- Carries the push and pull of a syringe pump's carriage through a slot in the face plate to the syringe's plunger.
- Measured forward from the carriage's front: the face plate lies from 1.5 to 6.5 mm, the syringe's axis is at 21.5 mm.
- The plunger ends in a flat button 10 mm thick, centred on that axis. An M3 x 16 thumb screw goes through it from the front and must be undone by hand to change syringes.
- The carriage takes it in a reamed hole, 10 mm deep.
- The slot is 9 mm wide, and its ends are the carriage's last stops.
- Force: 149 N at most, across the pin.
- Reagent drips possible. One needed a year.

Bending at the carriage's face decides the diameter. The load of 149 N acts 21.5 mm out, so the moment is 3.2 N m. At 7.95 mm the section modulus is 49 mm³ and the stress 65 MPa, easy for 303 stainless. At 5 mm it would be about 260 MPa, at yield. Drips rule out plain steel, and 303 turns and taps cleanly from bar.

The diameter is 0.05 under a reamed 8 mm hole, a film for retaining compound, and leaves half a millimetre each side in the slot. The pin is plain over its full 26.5 mm: 10 in the carriage and 16.5 in front. That ends it at the button's back face, so the thumb screw clamps the button flat against the pin's end.

The screw reaches 6 mm past the button, so the M3 thread is 7 deep. Its drilling stops well short of the carriage's face, and the most stressed section stays solid. Both ends have a 0.5 mm chamfer.

The model, in CadQuery:

```python
"""Plunger pin. Origin where it leaves the carriage."""

import cadquery as cq

PITCH = {2: 0.4, 3: 0.5, 4: 0.7, 5: 0.8}
LEAD_IN = 0.5
SYRINGE_X = 20
PIN_D = 8
PIN_SEAT, PIN_PLAY, PIN_THREAD = 10, 0.05, 7  # bonded in a reamed hole
CARRIAGE_X = (-30, -1.5)
BUTTON_W = 10
PIN_L = SYRINGE_X - BUTTON_W / 2 - CARRIAGE_X[1]


def tapped(body, size, depth):
    """Blind threads, drilled three pitches deeper."""
    return body.cboreHole(size - PITCH[size], size, depth, depth + 3 * PITCH[size])


pin = (
    cq.Workplane("XY", origin=(0, 0, -PIN_SEAT))
    .circle((PIN_D - PIN_PLAY) / 2)
    .extrude(PIN_SEAT + PIN_L)
    .edges("%CIRCLE")
    .chamfer(LEAD_IN)
)
pin = tapped(pin.faces(">Z").workplane(), 3, PIN_THREAD)

result = pin
```
